- An endless track for a pool robot that drives on tiles, liner and concrete, and up walls.
- Front wheel: tread radius 63.5 mm, 47 grooves. Rear wheel: radius 30.5 mm, 23 grooves. Axles 340.6 mm apart and fixed; nothing takes up slack.
- Grooves: 5 mm deep, 5.2 mm wide at the mouth. Measured from the robot's middle they run from 158 to 181 mm, where a flange closes them.
- Ride height: the track's outside must run 69.5 mm from the front axle and 36.5 mm from the rear one.
- Pull: about 20 N in work; 119 N if one track jams and takes the whole drive.
- Chlorinated water, sun, grit.
- The shop can't re-form a soft part after moulding.
- 80,000 a year.

With fixed axles, the loop itself has to supply the tension. It is moulded 0.5% short, so the wheels stretch each end by 1.2 mm, for an estimated 10 N in each run when new. Held at that stretch, TPU relaxes, and about half of the pull may go with time. The mould has the slack track's teardrop outline, so nothing has to be re-formed and the runs lie straight. A round ring would bend onto the wheels too, but its runs would tend to bow.

TPU is tough against grit and soft enough to grip. The ride height leaves 6 mm over the treads: a 2.5 mm band and 3.5 mm cleats, 38 of them, with flared roots. Inside are 114 lugs, 4 mm tall, which leaves 1 mm under them in the grooves. Stretched, their pitch is 8.66 mm, which matches both wheels at the middle of the band.

The band is 32 mm wide. The lugs are only 22.5 mm wide and end 0.5 mm short of the flange, which stops the track from walking outward. A jam puts 119 N on 80 mm², or 1.5 MPa. The band won't tear at that, but whether the lugs skip has to be tested, with a new track and with one that has relaxed on its wheels.

CAD program (build123d, mm):

```python
"""Track."""

import math
from build123d import *

FRONT_Y, FRONT_R, REAR_Y, REAR_R = 153, 69.5, -186, 36.5  # axles, and radii over the cleats
WHEELBASE = math.hypot(FRONT_Y - REAR_Y, FRONT_R - REAR_R)
RAKE = math.degrees(math.asin((FRONT_R - REAR_R) / WHEELBASE))
TRACK_IN, TRACK_OUT, CLEAT, BAND, LUG = 156, 188, 3.5, 2.5, 4
TRACK_STRETCH = 1.2  # the wheels stretch each end of the loop by so much, which gives about 10 N in each run when new
CLEATS = 38
LUGS = 114
UNDER_TRACK = CLEAT + BAND
WHEEL_IN = 158
WHEEL_FLANGE = 181


def polar(r, angle, z=0):
    return Vector(r * math.cos(math.radians(angle)), r * math.sin(math.radians(angle)), z)


def outline(points, radius=0):
    """A polygon; radius rounds every corner, or one radius is given for each."""
    face = Face(Wire.make_polygon(points))
    for point, r in zip(points, radius if isinstance(radius, list) else [radius] * len(points)):
        if r:
            face = face.fillet_2d(r, [face.vertices().sort_by_distance(point)[0]])
    return face


TRACK_ENDS = polar(-TRACK_STRETCH, -RAKE), Vector(-WHEELBASE, 0) + polar(TRACK_STRETCH, -RAKE)


def teardrop(inset):
    """The slack track's outline less inset, with the front axle at the origin and the rear one toward -x."""
    front, rear, (nose, back) = FRONT_R - inset, REAR_R - inset, TRACK_ENDS
    a, b, c, d = nose + polar(front, -90 - RAKE), nose + polar(front, 90 + RAKE), back + polar(rear, 90 + RAKE), back + polar(rear, -90 - RAKE)
    return Face(Wire([Edge.make_three_point_arc(a, nose + Vector(front, 0), b), Edge.make_line(b, c), Edge.make_three_point_arc(c, back - Vector(rear, 0), d), Edge.make_line(d, a)]))


def along_track(share):
    """A place on the middle of the track's band, x pointing outward; share 0 is straight ahead."""
    front, rear = FRONT_R - CLEAT - BAND / 2, REAR_R - CLEAT - BAND / 2
    wrap, run, tail = front * math.radians(90 + RAKE), FRONT_Y - REAR_Y - 2 * TRACK_STRETCH, rear * math.radians(90 - RAKE)
    s, side = 2 * (wrap + run + tail) * min(share, 1 - share), 1 if share <= 0.5 else -1
    angle = math.degrees(min(s, wrap) / front + max(s - wrap - run, 0) / rear)
    gone = min(max((s - wrap) / run, 0), 1)
    point = TRACK_ENDS[0] * (1 - gone) + TRACK_ENDS[1] * gone + polar(front + (rear - front) * gone, side * angle)
    return Location(point, (0, 0, side * angle))


with BuildPart() as track:
    with BuildSketch(Plane.XY.offset(TRACK_IN)):
        add(teardrop(CLEAT))
        add(teardrop(UNDER_TRACK), mode=Mode.SUBTRACT)
        top = BAND / 2 + CLEAT
        cleat = Face(Wire([Edge.make_three_point_arc((BAND / 2 - 0.7, -6), (BAND / 2 + 1, -3.1), (top, -1.5)), Edge.make_line((top, -1.5), (top, 1.5)),
                           Edge.make_three_point_arc((top, 1.5), (BAND / 2 + 1, 3.1), (BAND / 2 - 0.7, 6)), Edge.make_line((BAND / 2 - 0.7, 6), (BAND / 2 - 0.7, -6))]))
        add([along_track(k / CLEATS) * cleat for k in range(CLEATS)])
    extrude(amount=TRACK_OUT - TRACK_IN, dir=(0, 0, 1))
    lug = outline([(-0.8, -2.2), (-0.8, 2.2), (-BAND / 2 - LUG, 1.1), (-BAND / 2 - LUG, -1.1)])
    with BuildSketch(Plane.XY.offset(WHEEL_IN)):
        add([along_track(k / LUGS) * lug for k in range(LUGS)])
    extrude(amount=WHEEL_FLANGE - 0.5 - WHEEL_IN, dir=(0, 0, 1))

result = track.part
```
